Each end of a toy robot's output shaft needs a piece that runs in the housing and drives a crank disc, 100,000 pieces a year. Measure along the shaft from the disc's inner face, outward positive. The steel shaft is a hexagon 4 mm across flats that ends at −2.15 mm. The housing closes round the piece in two halves, with an 8.2 mm bore from −3.35 to −1.35 mm and a 17.6 mm recess outside it. The disc has a slot 15.15 by 5.15 mm, 2 mm deep. Its 7.6 mm centre bore ends at 4.5 mm, where it opens to 8.6 mm, and the disc is 6.5 mm thick. It is pushed on by a child and can be pulled off. The piece turns at 51 rpm, passes up to 0.18 N m, and carries up to 27 N across the bearing and light thrust both ways.

One piece has to be bearing, driver and snap, so acetal suits it: it slides on the housing, springs, and can be pressed on steel.

The 8 mm journal runs on the 2 mm wall at 27 / (8 × 2) = 1.7 MPa. A 16 mm flange outside the wall takes thrust with 0.15 mm of play and gives the disc a broad seat. A 10.4 mm flange inside traps the piece once the halves close.

Two solid dogs fill the disc's slot, 15 mm over both and 5 mm wide. Torque acts on them at about 6 mm radius, so 0.18 N m puts 15 N on each, near 3 MPa on their faces. The split peg between them carries no torque. Its barbs, 0.3 mm high, bear on the far edge of the bore and take up end play.

The hexagon socket is 6.5 mm deep. It is 0.06 mm tight at its floor and widens to the shaft's size at its mouth, so it starts by hand and grips at the end.

The part in build123d (millimetres):

```python
"""Axle end. Along X from the disc's inner face, which seats on the outer flange. That flange takes the axle's thrust; the inner one traps the end in the housing.
Two solid dogs carry the torque (15 N each at 0.18 N m). The barbs only hold the disc on, without end play, with 30 to 45 N."""

from math import radians, tan
from build123d import *

PITCH = 13
THICK = PITCH / 2
BORE = 7.6
MOUTH_DEPTH = 2
LEAD_IN = 0.3
DRAFT = 1
LAND = THICK - MOUTH_DEPTH  # from a face to the far end of its bore, where barbs catch
PEG = 7.4
PEG_TIP = 7.2
BARB_H = 0.3
CREST = 0.25
SPLIT_R = 0.6
PEG_RAMP = 55
AXLE_SPLIT = (4.4, 5.2)
PLAY = 0.15  # between faces that run on each other
DOG_SPAN = 15
DOG_GAP = PEG + 2
DOG_W = 5
AXLE_AF, AXLE_L, JOURNAL, AXLE_SOCKET = 4, 61, 8, 6.5
PRESS_AF, PRESS_DRAFT = AXLE_AF - 0.06, 0.3  # the hexagons that are pressed on the axle
DRIVER_D, DRIVER_T, TRAP_D, TRAP_GAP, BEARING_L = 16, 1.2, 10.4, 0.4, 2  # an axle end's outer and inner flange, and the wall between them
HIP_X = 2.5 * PITCH
DISC_X = HIP_X + PLAY
BEARING_X = (DISC_X - DRIVER_T - PLAY - BEARING_L, DISC_X - DRIVER_T - PLAY)


def turned(profile):
    """A solid of revolution about Z, from (r, z) corners."""
    with BuildPart() as solid:
        with BuildSketch(Plane.XZ):
            Polygon(*profile, align=None)
        revolve(axis=Axis.Z)
    return solid.part


def barbed_peg(*barbs):
    """A peg along +X from a face at x = 0. Each barb (start, height, ramp) lies behind one layer's bore, toward +y and -y.
    A barb is the shank's circle moved out by its height, so that its flanks pass the bore as soon as its crown does."""
    r = PEG / 2
    with BuildPart() as peg:
        for k, (start, height, ramp) in enumerate(barbs):
            slope, end = tan(radians(ramp)), (k + 1) * THICK - 0.1
            foot, crest, nose = start - 0.1 / slope, start + height / slope, PEG_TIP / 2 - height
            with Locations((0, height), (0, -height)):
                add(turned([(0, foot), (r - height - 0.1, foot), (r, crest), (r, crest + CREST), (nose, end), (0, end)]), rotation=(0, 90, 0))
        add(turned([(0, -0.4), (r, -0.4), (r, crest + CREST / 2), (0, crest + CREST / 2)]), rotation=(0, 90, 0))
    return peg.part


def split_slot(root, tip, widths):
    """The slot between a peg's two arms, drafted from the parting plane. Where it widens toward the tip, the arms bend evenly."""
    inner, outer = (w / 2 for w in widths)
    with BuildPart() as slot:
        with BuildSketch() as outline:
            Polygon((root, -inner), (tip, -outer), (tip, outer), (root, inner), align=None)
            fillet(outline.vertices().group_by(Axis.X)[0], SPLIT_R)
        extrude(amount=PEG / 2 + 1, both=True, taper=-DRAFT)
    return slot.part


def axle_socket(reach=0.0):
    """The hexagon in an axle end, from its floor toward -X."""
    with BuildPart() as hexagon:
        with BuildSketch(Plane.YZ.offset(AXLE_L / 2 - DISC_X)):
            RegularPolygon(PRESS_AF / 2, 6, major_radius=False)
        extrude(amount=-AXLE_SOCKET - reach, taper=-PRESS_DRAFT)
    return hexagon.part


start, wall, r = AXLE_L / 2 - AXLE_SOCKET - DISC_X, BEARING_X[0] - TRAP_GAP - DISC_X, JOURNAL / 2
inner = [(r - 0.4, wall - DRIVER_T), (TRAP_D / 2, wall - DRIVER_T), (TRAP_D / 2, wall), (r, wall)]
outer = [(r, -DRIVER_T), (DRIVER_D / 2, -DRIVER_T), (DRIVER_D / 2, 0)]
with BuildPart() as end:
    add(turned([(0, start), (r - 0.4, start), *inner, *outer, (0, 0)]), rotation=(0, 90, 0))
    with BuildSketch(Plane.YZ):
        Rectangle(DOG_SPAN, DOG_W)
        Rectangle(DOG_GAP, DOG_W, mode=Mode.SUBTRACT)
    extrude(amount=MOUTH_DEPTH - 0.1)
    chamfer([e for face in end.faces().group_by(Axis.X)[-1] for e in face.edges()], LEAD_IN)
    add(barbed_peg((LAND - (BORE - PEG) / 2 / tan(radians(PEG_RAMP)), BARB_H, PEG_RAMP)) - split_slot(0, THICK, AXLE_SPLIT))
    add(axle_socket(), mode=Mode.SUBTRACT)

result = end.part
```
